Four of these beams cross each flying, tracked vehicle, eight a year, and carry a lift motor and part of a track at either end. Everything is measured from the beam's middle: 30 mm clamp rings, 8 mm wide, hold it at ±310 and ±348 mm, and two more hold it inside the body, at ±32 mm on the lower beams and ±46 mm on the upper. Each ring has a 3 mm dowel pointing down at its crown, reaching 2 mm inside the ring's bore. A hard landing puts 200 N upward at 395 mm out. Three 3.3 mm motor wires for each end, and on one beam a 5 mm cable for each end too, must run inside from the middle. The beam is pushed endwise through 30.4 mm bores, and works outdoors.

The wires ask for a tube, and the clamps fix it at 30 mm outside. I take a 1.5 mm wall, sawn to 708 mm, so that it ends 2 mm beyond the outer rings.

The worst moment is at a lower inner clamp: 200 × (395 − 32) = 73 N m. Less a dowel hole, the section modulus is about 825 mm³, giving 88 MPa nominal and perhaps three times that at the hole's edge. That is close to the yield of 6061-T6, so the tube is 7075-T6, anodised against weather.

The wires enter through a 34 × 17 mm slot at mid-span. It faces sideways, a quarter turn from the dowels, where vertical bending stresses the wall least.

The dowel holes are 3.1 mm. Both inner positions are drilled in every tube, so one piece serves both heights. The 0.7 mm end chamfers lead it into the bores.

CAD program (build123d, mm):

```python
"""Cross tube. Along x, with its slot toward +z and its dowel holes toward +y."""

from build123d import *

UPPER, LOWER = 345, 180  # heights of the cross tubes
TUBE_D, TUBE_WALL, TUBE_L, TUBE_CHAMFER = 30, 1.5, 708, 0.7
TUBE_SLOT = (34, 17)
CLAMP_X = (310, 348)
DOWEL_HOLE = 3.1
SEAT_X = {LOWER: 32, UPPER: 46}
BOTH = (-1, 1)
DOWELS_X = [side * x for side in BOTH for x in (*SEAT_X.values(), *CLAMP_X)]

with BuildPart() as tube:
    with BuildSketch(Plane.ZY):
        Circle(TUBE_D / 2)
        Circle(TUBE_D / 2 - TUBE_WALL, mode=Mode.SUBTRACT)
    extrude(amount=TUBE_L / 2, both=True)
    chamfer(tube.edges().filter_by(GeomType.CIRCLE).group_by(SortBy.RADIUS)[-1], TUBE_CHAMFER)
    with Locations(*[Plane((x, TUBE_D / 2, 0), z_dir=(0, 1, 0)) for x in DOWELS_X]):
        Hole(DOWEL_HOLE / 2, 2 * TUBE_WALL)
    with BuildSketch():
        SlotOverall(*TUBE_SLOT)
    extrude(amount=TUBE_D, mode=Mode.SUBTRACT)

result = tube.part
```
